- A support arm carries the front of a crawler's hull on the track's side plate. This part passes the arm's downward load to the plate's top edge.
- Datum: the plate's inner top edge, which is straight and level here.
- Side plate: 12 mm thick, outward from the datum.
- Arm: 12 mm plate, lying flat against the side plate's inner face and rising above its edge. It has two 5.5 mm holes, 24 apart, 6 mm above the edge.
- Moving track pads pass 21 mm outward from the datum.
- Load: 450 N down, when the crawler lands on one corner.
- Wet, gritty; make 120 a year.

A block that sits on the plate's edge and is screwed to the arm does the whole job. It is 46 x 12 x 16 mm, milled from 6061-T6 bar and anodised.

It reaches 16 mm outward: that covers the full 12 mm edge and leaves 5 to the moving pads. Bearing pressure is 450 / (46 x 12) = 0.8 MPa.

The 12 mm height puts the arm's holes on its centreline. Two M5 threads, 10 deep, start from the inner face and stay blind, so no screw end points at the track. Each screw carries 225 N in shear. The load acts 6 mm out from the arm and tries to tip the block; that adds about 225 N of pull per screw, small for M5.

The outer face's edges are chamfered by 1.5.

The part in FreeCAD (millimetres):

```python
"""Arm key. Sets the arm's weight on the top edge of the side plate.
The origin is on the inner face, midway between the threads and 6 above the plate's edge; z points outward."""

import FreeCAD as App
import Part
from FreeCAD import Vector
from math import radians, tan

PITCH = {2: 0.4, 2.5: 0.45, 3: 0.5, 4: 0.7, 5: 0.8, 6: 1, 8: 1.25, 12: 1.5, 20: 1.5, 24: 1.5}
ARM_KEY_SIZE = (46, 12, 16)
ARM_KEY_SCREWS = [(-12, 0), (12, 0)]


def drill_point(d, z):
    return Part.makeCone(d / 2, 0, d / 2 / tan(radians(59)), Vector(0, 0, z))


def tapped(size, depth):
    """A blind thread, with its core hole two pitches deeper."""
    core = round(size - PITCH[size], 2)
    end = depth + 2 * PITCH[size]
    thread = Part.makeCylinder(size / 2, depth)
    core_hole = Part.makeCylinder(core / 2, end - depth, Vector(0, 0, depth))
    return thread.multiFuse([core_hole, drill_point(core, end)])


def top_edges(part):
    top = part.BoundBox.ZMax
    return [e for e in part.Edges if e.CenterOfMass.z > top - 0.01]


length, width, height = ARM_KEY_SIZE
key = Part.makeBox(length, width, height, Vector(-length / 2, -width / 2, 0))
key = key.makeChamfer(1.5, top_edges(key))
for x, y in ARM_KEY_SCREWS:
    key = key.cut(tapped(5, 10).translated(Vector(x, y, 0)))

result = key.removeSplitter()
Part.show(result)
```
